Half of a toy robot's wheeled foot faces its torso and holds the drive. From the floor below the torso, x runs back, y up and z inward from the foot's seam. The outer half's 4.2 mm bosses end at z = 3 at (-32, 14.7) and (39.7, 14.7). Idler pins, 2 mm thick and reaching z = 10, lie at (-32, 5.2) and (39.7, 6.9); each carries an idler 10 mm across and 3 mm wide, centred on the seam. The gearbox's screw seats meet z = 3 at (-11.3, 19) and (26.3, 19); its belly, at x = 7.5, hangs down to y = 2.3 as far as z = 2.5. A 24 × 7 mm wheel turns at (7.5, 12), z = 6.5. The motor, 20.1 mm with flats 15.1 apart, lies at (7.5, 32.5) and ends at z = 27.5; its last 5 mm is 1 mm smaller, with terminals behind. The torso's wall at z = 16 has a hole 23.3 mm round, flats 18.3 apart, for the motor, and 2.2 mm holes for 2 mm screws at (-8.5, 28) and (23.5, 28). A trim strip's 2.4 mm eyes sit on the seam at (-22, 26.5) and (31, 27.5). It carries 25 N; 200,000 a year.

One ABS moulding with 1.5 mm walls locates everything along z, which is also the mould's main pull.

The motor is longer than this half of the foot is deep, so the shell grows a spigot round its end. The spigot passes through the torso's hole with about 0.15 mm a side, and keeps the terminals inside the torso through a window in its end. The two screws to the torso have only 0.1 mm a side, so they take the load first, and the spigot backs them up. Coming up through the wheel, midway between them, the 25 N puts 12.5 N on each; coming up through the front idler, it puts 25 × 55.5 / 32 = 43 N on the front one. That is 43 / (2 × 1.5) = 14 MPa on the torso's 1.5 mm wall, about a third of what ABS bears. Two pads of 5.2 × 11.6 mm reach the torso wall at z = 16; with the screws in them they stop the foot rocking.

Bosses for the gearbox end at z = 3. At the hubs, screw wells open toward the torso side, so no screw shows from outside. Blind bores take the idler pins.

Two 2 mm dowels run 4 mm past the seam. They hold the trim strip's eyes and locate the outer half. The wheel comes through a window 20.6 mm long in the floor, which clears the ground by 2.7 mm.

The part in CadQuery (millimetres):

```python
"""Right inner pod."""

import math
import cadquery as cq


def sin(angle):
    return math.sin(math.radians(angle))


def cos(angle):
    return math.cos(math.radians(angle))


def tan(angle):
    return math.tan(math.radians(angle))


def polar(radius, angle, about=(0, 0)):
    return about[0] + radius * cos(angle), about[1] + radius * sin(angle)


def bearing(start, end):
    return math.degrees(math.atan2(end[1] - start[1], end[0] - start[0]))


WALL = 1.5
DRAFT = 1  # outer walls
CORE_DRAFT = 0.6  # ribs, bosses and bores
PLAY = 0.2  # running fits, on the diameter
LEAD_IN = 0.3
SCREW_D, SCREW_L, SCREW_GRIP = 2, 6, 4.8
PILOT_D, CLEAR_D, BOSS_D = 1.6, 2.2, 4.2
WELL_D, WELL_WALL, WELL_FLOOR, WELL_SPIGOT = 4.8, 1.1, 1.4, 0.8
POD_X = 43.5
POD_R, HUB_Z = 12, 14.7
HUBS = [(-32, HUB_Z), (39.7, HUB_Z)]
APEX, APEX_R = (9, 30), 15.6
POD_BAND, POD_EDGE = 14, 1.2
POD_PANEL, PANEL_FOOT, PANEL_TOP = 15.3, 2.4, 3.8
HUB_D, HUB_FACE, HUB_SLOT, HUB_SINK = 13, 16.4, 1.2, 0.7
STEP_AT, STEP_L, STEP_W, STEP_DEEP = 27, 24, 1.8, 0.7  # the step in the panel's front edge, from the front hub
NOSE_W, NOSE_DEEP, NOSE_BEVEL, NOSE_HIGH = 9.8, 0.8, 1, 21.5
NOSE_END = 4  # under the nose the recess ends in a blunt step, so far ahead of the hub
NOSE_RIBS, NOSE_RIB_W, NOSE_RIB_L = (11.2, 13.1), 0.9, 5.5
DOWELS, DOWEL_D, DOWEL_TIP = [(-22, 26.5), (31, 27.5)], 2, 4  # they also pin the strip's lugs
LUG_T, LUG_W = 2, 5.6
POD_JOINT = 3  # where boss and screw well meet, inboard of the seam
IDLER_D, IDLER_W = 10, 3
IDLER_LIFT = (0.2, 1.9)  # the robot rests on its tyres and front idlers; the rear ones catch it when it rocks back, so that the tyres still bear astride a 2 mm edge
IDLERS = [(y, IDLER_D / 2 + lift) for (y, z), lift in zip(HUBS, IDLER_LIFT)]
IDLER_PIN_D, IDLER_PIN_L = 2, 20
WHEEL_D = 24
WHEEL_W = 7
WHEEL_Z = -6.5  # this and CASE_BACK count outward from the seam, against the part's z
AXLE = (7.5, WHEEL_D / 2)
MOTOR_AT = (0, 20.5)
END_PLAY = 0.2
CASE_BACK = -2.5
CASE_MOUNTS = [(AXLE[0] + way * 18.8, AXLE[1] + 7) for way in (-1, 1)]  # two screw wells on bosses of the inner pod shell
DRIVE_WINDOW = 20.6  # in the pod's floor, for the wheel and the gearbox's belly
MOTOR_D, MOTOR_FLATS, MOTOR_L, MOTOR_CAP = 20.1, 15.1, 25, 5
MOTOR_BOSS_D = 6.1
TAB_X = 6.6
SPIGOT_AT = (AXLE[0] + MOTOR_AT[0], AXLE[1] + MOTOR_AT[1])
SPIGOT_FLOOR, SPIGOT_WALL = MOTOR_L - CASE_BACK + END_PLAY, 1.2
CAP_STEP = 0.5  # the end cap is so much smaller than the can
MOUNTS, MOUNT_PAD = [(AXLE[0] + way * 16, 28) for way in (-1, 1)], (5.2, 11.6)
SIDE_FACE = 27.5
POD_CIRCLES = [(*HUBS[0], POD_R), (*HUBS[1], POD_R), (*APEX, APEX_R)]


def belt(circles):
    """The outline drawn tight round circles (x, y, r), listed anticlockwise."""
    pairs = list(zip(circles, circles[1:] + circles[:1]))
    normals = [bearing(a, b) - math.degrees(math.acos((a[2] - b[2]) / math.dist(a[:2], b[:2]))) for a, b in pairs]

    def outline(plane, grow=0):
        first = circles[0]
        wire = plane.moveTo(*polar(first[2] + grow, normals[-1], first))
        for (a, b), before, after in zip(pairs, normals[-1:] + normals, normals):
            middle = before + (after - before) % 360 / 2
            wire = wire.threePointArc(polar(a[2] + grow, middle, a), polar(a[2] + grow, after, a))
            wire = wire.lineTo(*polar(b[2] + grow, after, b))
        return wire.close()

    return outline


def rounded(corners, least=0.4):
    """The convex polygon through corners (x, y, radius), listed anticlockwise; no radius shrinks below least."""

    def outline(plane, grow=0):
        turns = []
        for before, corner, after in zip(corners[-1:] + corners, corners, corners[1:] + corners[:1]):
            start, turn = bearing(before, corner) - 90, (bearing(corner, after) - bearing(before, corner)) % 360
            radius = max(corner[2] + grow, least) if corner[2] else 0
            centre = polar((grow - radius) / cos(turn / 2), start + turn / 2, corner)
            turns.append([polar(radius, start + part * turn, centre) for part in (0, 0.5, 1)])
        wire = plane.moveTo(*turns[0][0])
        for corner, arc, following in zip(corners, turns, turns[1:] + turns[:1]):
            if corner[2]:
                wire = wire.threePointArc(arc[1], arc[2])
            wire = wire.lineTo(*following[0])
        return wire.close()

    return outline


def oblong(width, height, radius=0, at=(0, 0)):
    return rounded([(at[0] + x * width / 2, at[1] + y * height / 2, radius) for x, y in ((1, -1), (1, 1), (-1, 1), (-1, -1))])


def stadium(length, width, at=(0, 0)):
    return belt([(at[0] + way * (length - width) / 2, at[1], width / 2) for way in (-1, 1)])


def stack(outline, levels, plane="XY"):
    """A solid through the outline at levels (height, grow)."""
    wires = [outline(cq.Workplane(plane).workplane(offset=height), grow).val() for height, grow in levels]
    return cq.Workplane(obj=cq.Solid.makeLoft(wires, True))


def prism(outline, start, end):
    return outline(cq.Workplane("XY").workplane(offset=start)).extrude(end - start)


def drafted(outline, tip, root, grow=0, plane="XY", draft=CORE_DRAFT):
    """A rib, pad or pocket that has its size at the tip and widens toward the root."""
    return stack(outline, [(tip, grow), (root, grow + abs(root - tip) * tan(draft))], plane)


def turned(profile):
    """The profile (radius, height) revolved about Z."""
    return cq.Workplane("XZ").polyline(profile).close().revolve(360, (0, 0, 0), (0, 1, 0))


def placed(solid, points):
    """Copies of the solid at the points (x, y)."""
    copies = [solid.val().moved(cq.Location((x, y, 0))) for x, y in points]
    return cq.Workplane(obj=cq.Compound.makeCompound(copies))


def post(d, tip, root, draft=CORE_DRAFT):
    """A round post or core pin along Z, d at its tip."""
    return turned([(0, tip), (d / 2, tip), (d / 2 + abs(root - tip) * tan(draft), root), (0, root)])


def bore(d, mouth, floor, draft=0):
    """A hole along Z, d at its floor, with a lead-in at its mouth."""
    lead, r = math.copysign(LEAD_IN, floor - mouth), d / 2 + abs(floor - mouth) * tan(draft)
    return turned([(0, mouth), (r + LEAD_IN, mouth), (r, mouth + lead), (d / 2, floor), (0, floor)])


def well_tube(joint, root):
    """The tube of a screw well, from the wall at root to where it takes the other half's boss."""
    return post(WELL_D + 2 * WELL_WALL, joint - math.copysign(WELL_SPIGOT, root - joint), root)


def well(joint, mouth):
    """What is cored out of that tube: well, clearance hole, and the socket that centres the boss."""
    way = math.copysign(1, mouth - joint)
    floor, rim = joint + way * WELL_FLOOR, joint - way * WELL_SPIGOT
    socket = (BOSS_D + PLAY) / 2
    return turned([(0, rim), (socket + LEAD_IN, rim), (socket, joint), (CLEAR_D / 2, joint), (CLEAR_D / 2, floor), (WELL_D / 2, floor), (WELL_D / 2 + abs(mouth - floor) * tan(CORE_DRAFT), mouth), (0, mouth)])


def pilot(mouth, floor):
    """The cored hole of a boss: it has its size half way along the screw's grip."""

    def r(deep):
        return PILOT_D / 2 + (SCREW_GRIP / 2 - deep) * tan(CORE_DRAFT)

    way = math.copysign(1, floor - mouth)
    return turned([(0, mouth), (SCREW_D / 2 + 0.1, mouth), (r(LEAD_IN), mouth + way * LEAD_IN), (r(abs(floor - mouth)), floor), (0, floor)])


pod_outline = belt(POD_CIRCLES)
pod_room_outline = belt([(*HUBS[0], POD_R - 0.5), *POD_CIRCLES[1:]])  # the wall is thicker behind the nose recess


def motor_outline(plane, grow=0):
    r, flat = MOTOR_D / 2 + grow, MOTOR_FLATS / 2 + grow
    x = math.sqrt(r**2 - flat**2)
    return (
        plane.moveTo(x, -flat)
        .threePointArc((r, 0), (x, flat))
        .lineTo(-x, flat)
        .threePointArc((-r, 0), (-x, -flat))
        .close()
    )


def pod_room(inset):
    return (
        drafted(pod_room_outline, POD_BAND - inset, -1, -inset - POD_BAND * tan(DRAFT), draft=DRAFT)
        .faces(">Z").edges().fillet(WALL / 2)
        .union(stack(pod_outline, [(POD_BAND - inset, -PANEL_FOOT - inset), (POD_PANEL - inset, -PANEL_TOP - inset)]))
    )


def nose_window():
    """The outline of the nose recess, drawn forward from its step."""
    window = oblong(2 * NOSE_W, NOSE_HIGH, 1.8, (0, NOSE_HIGH / 2))
    return drafted(window, -HUBS[0][0] + NOSE_END, -HUBS[0][0] + 3 * POD_R, -0.2, "ZY", DRAFT)


def pod_skin():
    front_slope = bearing(HUBS[0], APEX) + math.degrees(math.asin((APEX_R - POD_R) / math.dist(HUBS[0], APEX)))

    floor, foot = POD_R - NOSE_DEEP, NOSE_W - NOSE_BEVEL
    nose = turned([(0, -1), (floor + tan(DRAFT), -1), (floor - foot * tan(DRAFT), foot), (floor + 2 * NOSE_DEEP, foot + 2 * NOSE_BEVEL), (0, foot + 2 * NOSE_BEVEL)])
    recess = nose_window().cut(nose.translate((*HUBS[0], 0)))
    for z in NOSE_RIBS:
        crest = -HUBS[0][0] + math.sqrt((POD_R - 0.3) ** 2 - (HUB_Z - z) ** 2)
        recess = recess.cut(stack(stadium(2 * NOSE_RIB_L, NOSE_RIB_W, (0, z)), [(crest, -0.2), (crest - 1, 0.2)], "ZY"))

    skin = (
        stack(pod_outline, [(0, 0), (POD_BAND, -POD_BAND * tan(DRAFT))])
        .faces(">Z").edges().fillet(POD_EDGE)
        .union(stack(pod_outline, [(POD_BAND, -PANEL_FOOT), (POD_PANEL, -PANEL_TOP)]))
    )
    step = rounded([(-STEP_L / 2, -STEP_W, 1), (STEP_L / 2, -STEP_W, 1), (STEP_L / 2 + 2 * STEP_W, STEP_W, 0), (-STEP_L / 2 - 2 * STEP_W, STEP_W, 0)])
    skin = skin.cut(
        drafted(step, POD_PANEL - STEP_DEEP, POD_PANEL + 0.1, -0.5, draft=30)
        .translate((STEP_AT, POD_R - PANEL_TOP, 0))
        .rotate((0, 0, 0), (0, 0, 1), front_slope)
        .translate((*HUBS[0], 0))
    )
    hub_cap = turned([(0, POD_BAND), (HUB_D / 2 + 0.4, POD_BAND), (HUB_D / 2, HUB_FACE), (0, HUB_FACE)]).edges(">Z").fillet(0.9)
    skin = skin.union(placed(hub_cap, HUBS))
    for hub, angle in zip(HUBS, (-45, 45)):  # the hubs look like slotted screw heads
        slot = cq.Workplane("XY").box(HUB_D + 1, HUB_SLOT, 1)
        skin = skin.cut(slot.rotate((0, 0, 0), (0, 0, 1), angle).translate((*hub, HUB_FACE)))
    return skin.cut(recess)


def seam_windows(reach):
    """Notches in the seam for the idlers, the strip's lugs and the drive"""
    windows = placed(post(IDLER_D + 0.8, IDLER_W / 2 + PLAY, -1), IDLERS)
    for y, z in DOWELS:
        windows = windows.union(prism(oblong(LUG_W + 0.5, 12, at=(y, z + 6)), -1, LUG_T / 2 + 0.1))
    return windows.union(drafted(oblong(DRIVE_WINDOW, 5, at=(AXLE[0], HUB_Z - POD_R + 0.3)), reach, -1))


def make_right_inner_pod():
    pad, floor = POD_X - SIDE_FACE, POD_PANEL - WALL

    room = pod_room(WALL)
    for y, z in IDLERS:
        room = room.cut(drafted(belt([(y, 0, BOSS_D / 2), (y, z, BOSS_D / 2)]), IDLER_W / 2 + PLAY, POD_PANEL))
    room = (
        room.cut(placed(well_tube(POD_JOINT, POD_PANEL), HUBS))
        .cut(placed(post(BOSS_D, pad - SCREW_L - 0.5, POD_PANEL), MOUNTS))
        .cut(placed(post(BOSS_D, POD_JOINT, POD_PANEL), CASE_MOUNTS))  # the gearbox is screwed to these
    )

    dowel = turned([(0, -DOWEL_TIP), (DOWEL_D / 2 - LEAD_IN, -DOWEL_TIP), (DOWEL_D / 2, LEAD_IN - DOWEL_TIP), (DOWEL_D / 2 + (floor + DOWEL_TIP) * tan(CORE_DRAFT), floor + 0.3), (0, floor + 0.3)])
    shell = (
        pod_skin()
        .cut(room)
        .cut(seam_windows(WHEEL_W / 2 - WHEEL_Z + 0.8))
        .cut(placed(well(POD_JOINT, HUB_FACE + 1), HUBS))
        .cut(placed(post(WELL_D, HUB_FACE - HUB_SINK, HUB_FACE + 1, 45), HUBS))
        .cut(placed(pilot(POD_JOINT, floor - 1.5), CASE_MOUNTS))
        .union(placed(dowel, DOWELS))
        .cut(placed(bore(IDLER_PIN_D + 0.1, IDLER_W / 2 + PLAY, IDLER_PIN_L / 2 + PLAY, CORE_DRAFT), IDLERS))
    )

    # the spigot goes through the side panel, and is the cap behind the motor
    step, end = SPIGOT_FLOOR - MOTOR_CAP, SPIGOT_FLOOR + SPIGOT_WALL
    spigot = stack(motor_outline, [(POD_BAND - 0.1, SPIGOT_WALL + 0.3), (step, SPIGOT_WALL + 0.15), (step + 1, SPIGOT_WALL - 0.3), (end - 0.5, SPIGOT_WALL - 0.4), (end, SPIGOT_WALL - 0.8)])
    motor_room = stack(motor_outline, [(POD_BAND - WALL - 0.1, 0.55), (POD_BAND - WALL + 0.4, 0.33), (step, 0.18), (step + 0.7, 0.15 - CAP_STEP), (SPIGOT_FLOOR, 0.1 - CAP_STEP)])
    tab_window = prism(oblong(2 * TAB_X + 2.6, MOTOR_BOSS_D + 1, 2), SPIGOT_FLOOR - 1, SPIGOT_FLOOR + 2)
    shell = (
        shell.union(spigot.translate((*SPIGOT_AT, 0)))
        .cut(motor_room.translate((*SPIGOT_AT, 0)))
        .cut(tab_window.translate((*SPIGOT_AT, 0)))
    )

    # tall pads, so that the pod can't rock on its two screws
    return (
        shell.union(placed(drafted(oblong(*MOUNT_PAD, 2), pad, POD_PANEL - 0.9, draft=DRAFT), MOUNTS))
        .cut(placed(pilot(pad, pad - SCREW_L + 0.7), MOUNTS))
    )


result = make_right_inner_pod()
```
